This single-use plate holds 96 PCR reactions of 100 µL (at least 200 µL to the brim) between a cycler's block and its hot lid, which presses on the well mouths with 300 N. From the rear left corner of its 127.76 x 85.48 mm footprint, the first well lies 14.38 mm right and 11.24 mm forward; the others follow at 9 mm, 12 across and 8 deep. The block has 17° conical holes and needs 111 x 75 mm clear inside the skirt; 0.1 mm film or 5.5 to 5.6 mm cap plugs close the wells. Robot fingers 3.5 mm wide, 54 mm apart, hook in at the front and both ends, 5 mm down from the top. Filled plates spin at 2,250 x g on a flat carrier, and stack without an upper well touching film below. Limits are 18 mm, 25 g and -80 to 121 °C, at 2,000,000 a year.

Heat has to cross the wells quickly, so their cones are only 0.25 mm thick. Polypropylene fills such walls and survives 121 °C; at this volume it is injection moulded in one shot, through eight gates at the foot.

A 1.2 mm deck cannot carry a spinning plate across its width. It sags 1.45 mm until the inner wells stand on the carrier, hence their flat tips.

That 1.45 mm also sets the stack: ribs notched 0.8 mm stand on the deck below, whose rims rise 0.5 mm, leaving 0.15 mm for film. With a well 14.4 mm deep, which holds 230 µL, and its floor, the height is 16.1 mm.

Each rim keeps a 0.4 mm flat land for film. The neck, 5.45 mm just under its rounded lip, grips the plugs. Ribs leave 117.5 x 75.5 mm for the block. The finger windows open upward, so the mould pulls straight.

CAD program (build123d, mm):

```python
"""Plate, upright: the origin is the middle of the footprint, level with the foot; X runs right, Y to the rear, Z up. The first well is at X -49.5, Y 31.5."""

from math import cos, radians, tan
from build123d import *

BASE_L, BASE_W, BASE_R = 127.76, 85.48, 4  # footprint to ANSI/SLAS 1
FLANGE_H = 4.7
DECK_L, DECK_W, DECK_Z = 122.5, 80.5, 15.6
SKIRT_R = 1.8
INSIDE_R = 2.5  # the skirt's inside corners, which keep its walls from spreading in a centrifuge
CORNER_CUT = 4.2  # marks well H1
WALL, DRAFT = 1.2, 1
DECK_EDGE_R, FLANGE_EDGE_R, ROOT_R = 0.7, 0.5, 0.3
CEILING_Z = DECK_Z - WALL
STEP_Z = FLANGE_H - WALL  # underside of the flange's ledge
WINDOW_W, WINDOW_H, WINDOW_DEPTH, WINDOW_PITCH = 4.5, 6, 1.5, 54
WINDOW_DRAFT = 3  # the mould's halves shut on each other here
COLUMNS, ROWS, PITCH = 12, 8, 9
RIM_D, RIM_H, RIM_DRAFT = 7.5, 0.5, 5  # the rim's flat takes the sealing film
RIM_R = 0.3  # both edges of the rim; the inner one leads a cap in
NECK_D = 5.46  # bore for 0.2 mL cap strips, which grips a plug from the lip down
SHOULDER_D = 5.36  # where neck and cone meet
WELL_DEPTH = 14.4  # 100 µL stands 8.7 deep and the brim holds 230 µL
CONE_ANGLE, WELL_WALL = 17, 0.25  # included angle of a 0.2 mL cycler block; one wall for cone and floor
TIP_D, TIP_CHAMFER, FLOOR_CHAMFER = 2.9, 0.25, 0.4  # a flat tip stands on a centrifuge's carrier right under the cone's wall
WELL_ROOT = 0.25  # eases the melt from the deck into the neck
HEIGHT = DECK_Z + RIM_H
TIP_Z = HEIGHT - WELL_DEPTH - WELL_WALL
RIB_T, RIB_DEPTH, RIB_DRAFT = 0.8, 1.3, 0.5
LONG_RIBS, END_RIBS, RIB_PITCH = 4, 2, 36  # on each wall
FILM_ROOM = 0.15  # between the tips and the rims of the plate below, for a seal up to 0.1 thick
STACK_PLAY = 0.3  # a side
SEAT_Z = TIP_Z - RIM_H - FILM_ROOM
PAD_D, PAD_INSET, DIMPLE_D, DIMPLE_DEPTH = 2.4, 1.1, 1.6, 0.1
GATES = GridLocations(RIB_PITCH, BASE_W - 2 * PAD_INSET, LONG_RIBS, 2).locations


def flange(inset, top, edge_r):
    """The foot as a drafted solid, inset from the footprint."""
    with BuildPart() as block:
        with BuildSketch():
            RectangleRounded(BASE_L - 2 * inset, BASE_W - 2 * inset, BASE_R - inset)
        extrude(amount=top, taper=DRAFT)
        fillet(block.edges().group_by(Axis.Z)[-1], edge_r)
    return block.part


def skirt(inset, top, corner_r, edge_r):
    """Skirt and deck as a drafted solid, inset from the deck's outline, with the cut corner at front left."""
    with BuildPart() as block:
        with BuildSketch() as plan:
            Rectangle(DECK_L, DECK_W)
            chamfer(plan.vertices().sort_by_distance((-DECK_L, -DECK_W))[0], CORNER_CUT)
            offset(amount=-inset)
            fillet(plan.vertices(), corner_r)
        extrude(amount=top, dir=(0, 0, 1))
        draft(block.faces().filter_by(Plane.XY, reverse=True), Plane.XY.offset(DECK_Z), DRAFT)
        fillet(block.edges().group_by(Axis.Z)[-1], edge_r)
    return block.part


def underside():
    """The room under the deck: the inside of the flange and of the skirt."""
    return flange(WALL, STEP_Z, ROOT_R) + skirt(WALL, CEILING_Z, INSIDE_R, ROOT_R)


def blade(width, y0, y1, top, bottom, angle):
    """A block from y0 to y1 that narrows downward by its draft."""
    root = Plane.XY.offset(top)
    with BuildPart() as block:
        with BuildSketch(root), Locations((0, (y0 + y1) / 2)):
            Rectangle(width, y1 - y0)
        extrude(amount=bottom - top)
        draft(block.faces().filter_by(Plane.XY, reverse=True), root, -angle)
    return block.part


def windows():
    """Six notches down through the deck's edge, deep enough to open the skirt."""
    with BuildPart() as notches:
        for turn, deck_edge in ((180, DECK_W / 2), (90, DECK_L / 2), (-90, DECK_L / 2)):
            with Locations(Rot(Z=turn)), GridLocations(WINDOW_PITCH, 0, 2, 1):
                add(blade(WINDOW_W, deck_edge - WINDOW_DEPTH, deck_edge + WALL, DECK_Z, DECK_Z - WINDOW_H, WINDOW_DRAFT))
    return notches.part


def ribs():
    """Ribs and gate pads inside skirt and flange, notched at the foot for the deck of the plate below."""
    with BuildPart() as blades:
        for turn, deck_edge, base_edge, count in ((0, DECK_W / 2, BASE_W / 2, LONG_RIBS), (90, DECK_L / 2, BASE_L / 2, END_RIBS)):
            with PolarLocations(0, 2, turn), GridLocations(RIB_PITCH, 0, count, 1):
                add(blade(RIB_T, deck_edge - WALL - RIB_DEPTH, base_edge, CEILING_Z, 0, RIB_DRAFT))
        with Locations(GATES):
            Cone(PAD_D / 2, PAD_D / 2 + STEP_Z * tan(radians(DRAFT)), STEP_Z, align=(Align.CENTER, Align.CENTER, Align.MIN))
        with BuildSketch():
            Rectangle(DECK_L + 2 * STACK_PLAY, DECK_W + 2 * STACK_PLAY)
        extrude(amount=SEAT_Z, taper=DRAFT, mode=Mode.SUBTRACT)
    return blades.part


def dimples():
    """A shallow recess round each gate."""
    with BuildPart() as discs:
        with BuildSketch(), Locations(GATES):
            Circle(DIMPLE_D / 2)
        extrude(amount=DIMPLE_DEPTH)
    return discs.part


def well():
    """One well with its rim: rounded lip, neck, thin cone and flat tip."""
    lean = radians(CONE_ANGLE / 2)
    tip = Vector(TIP_D / 2, TIP_Z)
    root = Vector(tip.X + (CEILING_Z - TIP_Z) * tan(lean), CEILING_Z)
    floor = tip + WELL_WALL * Vector(tan(lean) - 1 / cos(lean), 1)
    shoulder = Vector(SHOULDER_D / 2, floor.Y + (SHOULDER_D / 2 - floor.X) / tan(lean))
    with BuildPart() as tube:
        with BuildSketch(Plane.XZ) as section:
            with BuildLine():
                Polyline((0, TIP_Z), tip, root, (RIM_D / 2, CEILING_Z), (RIM_D / 2, DECK_Z), (RIM_D / 2 - RIM_H * tan(radians(RIM_DRAFT)), HEIGHT),
                         (NECK_D / 2, HEIGHT), shoulder, floor, (0, floor.Y), close=True)
            make_face()
            fillet(section.vertices().group_by(Axis.Y)[-1], RIM_R)
            chamfer(section.vertices().sort_by_distance(tip)[0], TIP_CHAMFER)
            chamfer(section.vertices().sort_by_distance(floor)[0], FLOOR_CHAMFER)
            chamfer(section.vertices().sort_by_distance(root)[0], WELL_ROOT)
        revolve(axis=Axis.Z)
    return tube.part


with BuildPart() as plate:
    # Flange, skirt and deck, hollowed from below between the ribs
    add(flange(0, FLANGE_H, FLANGE_EDGE_R))
    add(skirt(0, DECK_Z, SKIRT_R, DECK_EDGE_R))
    ledge = plate.faces().filter_by(Plane.XY).sort_by(Axis.Z)[1]
    fillet(ledge.inner_wires()[0].edges(), ROOT_R)
    add(underside() - ribs(), mode=Mode.SUBTRACT)
    add(windows(), mode=Mode.SUBTRACT)
    add(dimples(), mode=Mode.SUBTRACT)
    # Wells
    with Locations((0, 0, DECK_Z)), GridLocations(PITCH, PITCH, COLUMNS, ROWS):
        Hole(NECK_D / 2 + RIM_R, WALL)
    with GridLocations(PITCH, PITCH, COLUMNS, ROWS):
        add(well())

result = plate.part
```
